This panel closes the battery bay in the top of a survey drone's fuselage and is lifted off for every battery change. Measured aft from the nose (y) and up from the ground (z), its opening runs from y 102 to 556 and down to z 290, with lower corners of R20 in front and R3 behind. The hull it must continue is a rounded oval (exponent 2.2), widest at z 268 to 276. Its half widths are 67, 97, 113, 120 and 120 mm at y 102, 200, 300, 420 and 556, and its tops are at z 337, 372, 390, 398 and 397. Three screw cups with 10 mm bodies pass through it square to the skin: one on the middle line at y 215, two at y 540, 37.6 mm either side. Suction in flight is about 26 N. A foam seal on the opening's sill lies under the panel's edge. Tongues bonded inside the panel's sides drop behind the sill and hold them against the seal, and two plywood arches bonded inside stiffen it. One radio antenna lies beneath it and two stand just ahead. It sees sun, rain and 55 °C; 150 are needed a year.

The panel has to follow a doubly curved hull, let radio through and survive handling. The antennas beneath and just ahead of it rule out carbon and metal. ASA stands sunlight and forms over a one-sided tool, which suits 150 a year.

The hull is widest at z 276 at most, and the panel's lower edge is at z 291.1. Its sides therefore close inward all the way up, so it draws off the tool, and lifts off the aircraft, without an undercut.

The wall is 1.3 mm throughout. The panel is trimmed 1.1 mm inside the opening all round, which turns the R20 front corners into R18.9 and keeps the gap even there and along the edges. The rear lower corners are rounded to R1.9, which keeps 1.1 mm there too: square ones would come within 0.3 mm of the opening's R3 corners.

Three holes of 10.2 mm, cut square to the skin, take the 10 mm cup bodies with 0.1 mm a side. The two rear holes are 75 mm apart and hold the wide end down on both sides of the middle. One hole is enough at the narrow front.

The part in CadQuery (millimetres):

```python
"""Hatch."""

import math
import cadquery as cq

HULL_WALL = 1.3
PANEL_GAP = 0.9  # the panel is trimmed by 0.2 more than this
PAST = 7  # a shell's inside runs on past its open ends
FUSELAGE = [(4, 9, 246, 255, 264, 2), (20, 23, 236, 258, 282, 2.1), (50, 42, 222, 263, 306, 2.2), (100, 66, 203, 268, 336, 2.2),
            (200, 97, 177, 274, 372, 2.2), (300, 113, 163, 276, 390, 2.2), (420, 120, 155, 276, 398, 2.2), (560, 120, 154, 276, 397, 2.2),
            (700, 112, 162, 276, 389, 2.2), (850, 96, 179, 277, 375, 2.2), (1000, 77, 198, 280, 362, 2.2), (1200, 52, 222, 285, 347, 2.2)]
NOSE_Y = FUSELAGE[0][0]
COUPLING_Y = FUSELAGE[-1][0]
HATCH_Y, HATCH_Z, HATCH_R = (102, 556), 290, 20  # its front corners are round
HATCH_REAR_R = 3  # the opening's rear lower corners
ARCH_Y = 235
MAIN_FRAME_Y = 560
LUG_REACH = 20
CUP_D = 10


def sin(angle):
    return math.sin(math.radians(angle))


def cos(angle):
    return math.cos(math.radians(angle))


def spread(a, b, count):
    return [a + (b - a) * k / (count - 1) for k in range(count)]


def through(rows, s):
    """The row at station s, on curves that pass through the given rows and never overshoot them."""
    k = min(max(sum(r[0] <= s for r in rows) - 1, 0), len(rows) - 2)
    rate = lambda i: [(v - u) / (rows[i + 1][0] - rows[i][0]) for u, v in zip(rows[i][1:], rows[i + 1][1:])]
    slope = lambda i: [2 * p * q / (p + q) if p * q > 0 else 0 for p, q in zip(rate(max(i - 1, 0)), rate(min(i, len(rows) - 2)))]
    h = rows[k + 1][0] - rows[k][0]
    t = (s - rows[k][0]) / h
    if not 0 <= t <= 1:
        return [a + t * h * p for a, p in zip(rows[k][1:], rate(k))]
    return [(1 + 2 * t) * (1 - t) ** 2 * a + t * (1 - t) ** 2 * h * p + t * t * (3 - 2 * t) * b + t * t * (t - 1) * h * q
            for a, b, p, q in zip(rows[k][1:], rows[k + 1][1:], slope(k), slope(k + 1))]


def oval_point(y, row, turn):
    w, z0, mid, z1, n = row
    r = (abs(cos(turn)) ** n + abs(sin(turn)) ** n) ** (-1 / n)
    return cq.Vector(w * r * cos(turn), y, mid + (z1 - mid if sin(turn) > 0 else mid - z0) * r * sin(turn))


def hull_normal(rows, y, turn):
    at = lambda s, t: oval_point(s, through(rows, s), t)
    return (at(y + 0.5, turn) - at(y - 0.5, turn)).cross(at(y, turn + 0.1) - at(y, turn - 0.1)).normalized()


def hull_point(rows, y, turn, wall=0.0):
    """A point of a hull's section at y, turn degrees from port over the top, wall below the outside."""
    normal = hull_normal(rows, y, turn)
    across = cq.Vector(normal.x, 0, normal.z)
    return oval_point(y, through(rows, y), turn) - across * (wall / across.Length ** 2)


def oval(point):
    """A section's wire from its points by angle: an upper and a lower curve."""
    halves = []
    for start, up in ((0, 1), (180, -1)):
        points = [point(start + turn) for turn in spread(0, 180, 19)]
        ways = [cq.Vector(0, 0, up) * (points[1] - points[0]).Length, cq.Vector(0, 0, -up) * (points[-1] - points[-2]).Length]
        halves.append(cq.Edge.makeSpline(points, tangents=ways, parameters=list(range(19)), scale=False))
    return cq.Wire.assembleEdges(halves)


def hull_section(rows, y, wall):
    return oval(lambda turn: hull_point(rows, y, turn, wall))


def fuselage_body(wall, sections=36):
    start, end = NOSE_Y - 3 * bool(wall), COUPLING_Y + PAST * bool(wall)
    return cq.Solid.makeLoft([hull_section(FUSELAGE, start + (end - start) * t ** 1.8, wall) for t in spread(0, 1, sections)])


def cover_screw(y, turn):
    """On the skin, z outward. On the middle line it leans with the skin."""
    p, out = hull_point(FUSELAGE, y, turn), hull_normal(FUSELAGE, y, turn)
    out = cq.Vector(out.x, 0, out.z) if turn % 90 else cq.Vector(0, out.y, out.z)
    return cq.Plane(origin=p, normal=out)


HATCH_SCREWS = [cover_screw(ARCH_Y - LUG_REACH, 90), cover_screw(MAIN_FRAME_Y - LUG_REACH, 72), cover_screw(MAIN_FRAME_Y - LUG_REACH, 108)]


def hull_skin():
    return cq.Workplane(obj=fuselage_body(0)).cut(fuselage_body(HULL_WALL), clean=False)


def hatch_room(inset, r):
    """The hatch's opening seen from the side, less that much all round, right across the hull."""
    (y0, y1), z, nose = (HATCH_Y[0] + inset, HATCH_Y[1] - inset), HATCH_Z + inset, HATCH_R - inset
    return (
        cq.Workplane("YZ")
        .moveTo(y0, 440)
        .lineTo(y0, z + nose)
        .tangentArcPoint((nose, -nose))
        .lineTo(y1 - r, z)
        .tangentArcPoint((r, r))
        .lineTo(y1, 440)
        .close()
        .extrude(150, both=True)
    )


def cup_hole(screw):
    return cq.Workplane(screw).workplane(offset=4).circle((CUP_D + 0.2) / 2).extrude(-10)


# the gap stays even round the rear corners
result = hull_skin().intersect(hatch_room(PANEL_GAP + 0.2, HATCH_REAR_R - PANEL_GAP - 0.2), clean=False)

for screw in HATCH_SCREWS:
    result = result.cut(cup_hole(screw), clean=False)
```
